Below a vacuum chamber, heavy cables have to be joined to upright electrodes. Each needs a tab; that makes 160 tabs a year for four electrodes per machine.

Datum: the electrode's axis and the underside of the nut that the tab bears on. The electrode has an M16 thread, and a second M16 nut, 8 mm high, clamps the tab from below. A third such nut follows from 15 mm down, and from 23 mm down a water head, 25 mm square. The head may stand at any turn that keeps its side outlet clear of the cable: a hose fitting 57 mm down, which reaches 29.5 mm from the axis.

The cable is 95 mm², stiff, and comes from straight below. Its lug is 24 mm wide with an M8 hole, and lies on the tab's outer side. The bolt's head, 5.3 mm high, is on the inner side.

The current is 250 A. Keep within 20 mm to either side of the axis, because the next electrode is 50 mm away, and within 38 mm outward, because another cable hangs opposite. Warm, dry air.

A stiff cable from below should meet a face that hangs down, or its lug would be bent sideways. So the tab is an angle: a flat leg under the nut and a second leg pointing down. It is laser-cut from 4 mm copper and bent once.

At 30 mm wide it is broader than the lug and leaves 20 mm to the next tab. The tightest section is beside the electrode's hole: at most 250 / (13.5 × 4) = 4.6 A/mm².

The hanging leg's outer face is 33 mm from the axis. Its inner face is at 29, the bolt's head ends at 23.7, and the water head's corners swing at 17.7. That leaves 6 mm at any turn of the head. Its hose fitting reaches further out, but is 15 mm over the corners and so starts 49.5 mm down, just below the leg's end at 49. Nearer in, head and bolt would soon meet.

The hole for the electrode is 16.5 mm. The bolt hole lies 34 mm below the nut.

The model, in FreeCAD:

```python
"""Cable tab. The origin is on the electrode's axis, in the middle of the flat leg's sheet: 2 mm below the nut's underside."""

import math

import FreeCAD as App
import Part
from FreeCAD import Vector

CLEAR = {3: 3.4, 4: 4.5, 5: 5.5, 6: 6.6, 8: 9}  # clearance holes
ELECTRODE_D = 16
TAB_T = 4
TAB_W = 30
TAB_OUT = 31
TAB_DOWN = 47
TAB_HOLE = 32
REAR = Vector(-1, 0, 0)

# The section of sheet along its middle line; the inside radius is one thickness
half = TAB_T / 2
inside = TAB_T
outside = inside + TAB_T
bend = Vector(-TAB_OUT + half + inside, -TAB_W / 2, -half - inside)
diagonal = Vector(-math.sqrt(0.5), 0, math.sqrt(0.5))


def point(x, z):
    return Vector(x, -TAB_W / 2, z)


top_end = point(TAB_W / 2, half)
top_bend = point(bend.x, half)
rear_bend = point(-TAB_OUT - half, bend.z)
rear_end = point(-TAB_OUT - half, -TAB_DOWN)
front_end = point(-TAB_OUT + half, -TAB_DOWN)
front_bend = point(-TAB_OUT + half, bend.z)
under_bend = point(bend.x, -half)
under_end = point(TAB_W / 2, -half)

section = Part.Wire([
    Part.makeLine(top_end, top_bend),
    Part.Arc(top_bend, bend + diagonal * outside, rear_bend).toShape(),
    Part.makeLine(rear_bend, rear_end),
    Part.makeLine(rear_end, front_end),
    Part.makeLine(front_end, front_bend),
    Part.Arc(front_bend, bend + diagonal * inside, under_bend).toShape(),
    Part.makeLine(under_bend, under_end),
    Part.makeLine(under_end, top_end),
])
tab = Part.Face(section).extrude(Vector(0, TAB_W, 0))

tab = tab.cut(Part.makeCylinder((ELECTRODE_D + 0.5) / 2, 2 * TAB_T, Vector(0, 0, -TAB_T)))
tab = tab.cut(Part.makeCylinder(CLEAR[8] / 2, 2 * TAB_T, Vector(-TAB_OUT + TAB_T, 0, -TAB_HOLE), REAR))

result = tab
Part.show(result)
```
